Three gas pipes, a fill valve and a density relay have to share one volume of SF6 at 0.4 MPa, which is also evacuated before filling. Design the piece that joins them.

Datum: the density relay's axis, where it meets the face of the sheet-steel bracket that carries your piece. Seen from the front, with your piece behind the bracket:

- Two M8 × 16 bolts come through the 3 mm bracket, 55 mm left and right of the datum.
- The relay screws in from the far side, M20 × 1.5, 12 mm long, its seat at most 40 mm behind the bracket.
- The pipe unions, M12 × 1.5 and 10 mm long, come from below, at −50, 0 and +50 mm. They seat 75 mm under the datum, 18 mm behind the bracket.
- The fill valve, M20 × 1.5 and 12 mm long, comes from the right, 50 mm under the datum and at most 80 mm out.

All fittings have flat sealing washers. Outdoor air, −30 to +40 °C; 400 a year.

A leak here empties all three poles, so the piece is one solid block without welds or plugs. It is milled from 6061-T6 flat bar, which is free of casting pores and needs no mould at 400 a year.

The block is 150 × 36 × 100 mm. Every passage starts under a fitting, so nothing has to be stopped up afterwards. A 14 mm gallery runs 132 mm in from the fill valve's port and passes over all three pipe ports, whose 8 mm bores rise into it. The middle one goes on, 79 mm high, and meets the 8 mm bore behind the relay.

A depth of 36 mm leaves 8 mm of wall beside the fill valve's M20 thread and puts the pipes on its middle, 18 mm behind the bracket. The two M8 threads are 16 mm deep and blind, so the mounting bolts can't open a way for the gas.

The model, in CadQuery:

```python
"""Manifold. One gallery joins the fill valve, the three pipes and the density relay.

The origin is the middle of the underside, 75 under the brief's datum and 18 behind the bracket; x points right, y to the rear and z up.
WINDOW_Z and MANIFOLD_Z are the heights of the relay's axis and of the underside above the ground."""

import cadquery as cq

WINDOW_Z = 1760
FINE_PITCH = 1.5
MANIFOLD_Z, MANIFOLD = 1685, (150, 36, 100)
MANIFOLD_PORT_X = (-50, 50, 0)
MANIFOLD_SCREWS, GALLERY_Z, GALLERY_L, UPTAKE_L = ((-55, 75), (55, 75)), 25, 132, WINDOW_Z - MANIFOLD_Z + 4
COARSE = {4: 0.7, 5: 0.8, 6: 1, 8: 1.25, 10: 1.5, 12: 1.75, 16: 2, 20: 2.5}
CENTRE = [(0, 0)]


def drill(body, face, diameter, depth, places=CENTRE):
    return body.copyWorkplane(face).pushPoints(places).hole(diameter, depth)


def core_hole(size, pitch):
    return round(size - pitch + 0.01, 1)


def tap(body, face, size, depth, places=CENTRE, pitch=None):
    """A blind thread; its core hole goes two pitches deeper."""
    pitch = pitch or COARSE[size]
    body = drill(body, face, size, depth, places)
    return drill(body, face, core_hole(size, pitch), depth + 2 * pitch, places)


length, depth, height = MANIFOLD
end = cq.Workplane("YZ", origin=(length / 2, 0, GALLERY_Z))
relay = cq.Workplane("ZX", origin=(0, depth / 2, WINDOW_Z - MANIFOLD_Z))
bottom = cq.Workplane(cq.Plane(origin=(0, 0, 0), xDir=(1, 0, 0), normal=(0, 0, -1)))
front = cq.Workplane("XZ", origin=(0, -depth / 2, 0))
ports = [(x, 0) for x in MANIFOLD_PORT_X]

part = cq.Workplane("XY").box(length, depth, height, centered=(True, True, False))
part = drill(part, end, 14, GALLERY_L)
part = tap(part, end, 20, 13, pitch=FINE_PITCH)
part = tap(part, relay, 20, 13, pitch=FINE_PITCH)
part = drill(part, relay, 8, depth / 2 + 4)
part = tap(part, bottom, 12, 12, ports, pitch=FINE_PITCH)
part = drill(part, bottom, 8, GALLERY_Z, ports)
part = drill(part, bottom, 8, UPTAKE_L)
part = tap(part, front, 8, 16, MANIFOLD_SCREWS)

result = part
```
